A mower's hood is a 1.5 mm sheet that needs a stiffener near each side, from its rear hinge toward the nose. Angles count from the crown of the arch. The sheet's underside has a radius of 678.5 mm and runs straight from 22.5° behind the crown; the hinge's 8 mm thick pad ends 24.8 mm along that straight. The pad's outer edge is 227 mm from the machine's middle, and a stay swings 236.5 mm from it. Vents of 15 mm pierce the sheet in staggered lines 224 mm and 238 mm from the middle, 32 mm apart along each line. The nose begins 22.1° ahead. The stay hangs on an M5 screw, 13° behind the crown and 10 mm below the sheet. If someone pushes the open hood with 100 N at its front edge, 465 mm ahead of the screws, two stiffeners share the load and each stay pulls 240 N. Quantity: 1,000 a year.

The push bends each stiffener at the stay by 50 N × 465 mm = 23 N m. A 3 mm strip on edge, 18 mm deep, has a section modulus of about 149 mm³ at the screw's hole and reaches 156 MPa there without counting the hood's sheet. S235 carries that.

The strip is laser cut to the arc, so nothing has to be rolled, and stitch welded under the sheet. The stitches go on its inboard face, where 18 mm of sheet is left between the vents; on the outer face the vents come within 0.5 mm. It stands against the hinge pad's outer edge and follows the straight tail for its full 24.8 mm, which lets it be welded to the pad as well. The hinge then pulls on the rib and not only on thin sheet.

At the front it ends 20.6° ahead of the crown, 1.5° short of the nose. The stay's hole is 5.2 mm and keeps 5.4 mm of steel below it.

The model, in build123d:

```python
"""Hood rib. On edge under the hood, from the hinge toward the nose; the stay hangs on it.

x = 0 is a face of the strip, not the machine's middle; the crown of the hood lies at y = -20, z = 550, and +y points to the rear.
"""

import math
from build123d import *

SKIN = 1.5
PLATE = 3
BAR = 8
THICK = 10
HEIGHT, ARCH_R, ARCH_Y = 550, 680, -20  # the top is one arc; angles on it count from the crown, + to the rear
ARCH_Z = HEIGHT - ARCH_R
SEAM_ANGLE = -22.1
HOOD_BACK = 22.5
HINGE_LEAF = 30
HINGE_K = 16
HINGE_SEAT_W = 24
HOOD_RIB_H = 18
STAY_ANGLE = 13
STAY_DROP = 10
CONSOLE_Y = 283


def polar(r, degrees, about=(0, 0)):
    return about[0] + r * math.cos(math.radians(degrees)), about[1] + r * math.sin(math.radians(degrees))


def arch(degrees, r):
    """y and z on the arc of the top."""
    return polar(r, 90 - degrees, (ARCH_Y, ARCH_Z))


def arch_corner(a, b, r):
    """Where the tangents at two angles of the top meet."""
    return arch((a + b) / 2, r / math.cos(math.radians(a - b) / 2))


def arch_plane(degrees, r, x=0):
    """Tangent to the top: x across, y to the rear, z outward."""
    return Plane((x, *arch(degrees, r)), (1, 0, 0), (0, *polar(1, 90 - degrees)))


def run(corners):
    """Lines and arcs through corners (u, v) or (u, v, radius); the first and last stay sharp."""
    points = [Vector(*c[:2]) for c in corners]
    edges, at = [], points[0]
    for before, point, after, corner in zip(points, points[1:], points[2:], corners[1:]):
        r = corner[2] if len(corner) > 2 else 0
        a, b = (before - point).normalized(), (after - point).normalized()
        half = math.acos(a.dot(b)) / 2
        start, end = point + a * (r / math.tan(half)), point + b * (r / math.tan(half))
        if (start - at).length > 1e-6:
            edges.append(Edge.make_line(at, start))
        if r:
            edges.append(Edge.make_three_point_arc(start, point + (a + b).normalized() * (r / math.sin(half) - r), end))
        at = end
    return edges + ([Edge.make_line(at, points[-1])] if (points[-1] - at).length > 1e-6 else [])


def upright(face):
    return face if face.normal_at().Z > 0 else -face


def outline(*corners):
    """A closed outline through corners (u, v) or (u, v, radius)."""
    middle = tuple((a + b) / 2 for a, b in zip(corners[0][:2], corners[-1][:2]))
    edges = run([middle, *corners, middle])
    return upright(Face(Wire([Edge.make_line(edges[-1] @ 0, edges[0] @ 1), *edges[1:-1]])))


HINGE_Y = CONSOLE_Y - PLATE - THICK - HINGE_K / 2
TAIL = arch_plane(HOOD_BACK, ARCH_R - SKIN - BAR - HINGE_K / 2)
HOOD_TAIL = (HINGE_Y - TAIL.origin.Y) / TAIL.y_dir.Y  # from the end of the roll to the hinge pin
HOOD_END = HOOD_TAIL - HINGE_LEAF + HINGE_SEAT_W
STAY_PIN = arch(STAY_ANGLE, ARCH_R - SKIN - STAY_DROP)

front = SEAM_ANGLE + 1.5
top, bottom = ([arch(front, r), (*arch_corner(front, HOOD_BACK, r), r), polar(HOOD_END, -HOOD_BACK, arch(HOOD_BACK, r))] for r in (ARCH_R - SKIN, ARCH_R - SKIN - HOOD_RIB_H))
with BuildPart() as part:
    with BuildSketch(Plane.YZ):
        add(outline(*top, *bottom[::-1]))
        with Locations(STAY_PIN):
            Circle(5.2 / 2, mode=Mode.SUBTRACT)
    extrude(amount=PLATE)

result = part.part
```
